A remote camera head hangs under the lower crossbar of a flying carrier. Something has to spread its load into the bar, since the head's screws are too far apart to reach it. Twelve a year.

Datum: the middle of the crossbar's underside, x along the bar.
- Crossbar: 40 mm wide, with M5 threads at x ±86, y ±8 mm.
- Head: a block 148 mm long in x and 174 mm in y, with M8 threads at x ±30, y ±48 mm. Its screws go in from above, with 16 mm washers.
- The head weighs 20 kg with camera. Count on 286 N down and 31 N m about the bar's axis.
- A rain cover hangs round it all. It leaves 102 mm either side of the bar near the middle, but only 93 mm at x = 105.

Everything here is flat and the holes are plain clearance, so one laser-cut sheet of 6061 does it, anodised against rain.

It is 240 x 200 x 4 mm. The M8 screws sit 40 mm outside the line of the M5 screws, which makes the plate a short cantilever. The worst pair pulls with 31,000 / 96 + 143 = 466 N, so the bending moment is 466 x 40 = 18.6 N m. Spread over 140 mm of width, with a section modulus of 373 mm³, that gives 50 MPa, far below the alloy's yield.

The four 5.5 mm holes put the M5 heads beyond the head's ends, 7 mm clear of it, so the plate lies flat on the block. The M8 washers stand 20 mm clear of the bar.

Corners of 60 mm radius keep the plate inside the rain cover; square ones would push into it at x = 105.

The model, in CadQuery:

```python
"""Head plate, z up from the middle of its underside, which lies 4 mm below the crossbar's."""

import cadquery as cq

CLEAR = {2.5: 2.9, 3: 3.4, 4: 4.5, 5: 5.5, 6: 6.6, 8: 9}
NUT_BAR_GRID = (172, 16)
HEAD_PLATE, HEAD_GRID = (240, 200, 4), (60, 96)

result = (
    cq.Workplane("XY")
    .box(*HEAD_PLATE, centered=(True, True, False))
    .edges("|Z")
    .fillet(60)
    .faces(">Z")
    .workplane(origin=(0, 0, 0))
    .rarray(*HEAD_GRID, 2, 2)
    .hole(CLEAR[8])
    .faces(">Z")
    .workplane(origin=(0, 0, 0))
    .rarray(*NUT_BAR_GRID, 2, 2)
    .hole(CLEAR[5])
)
```
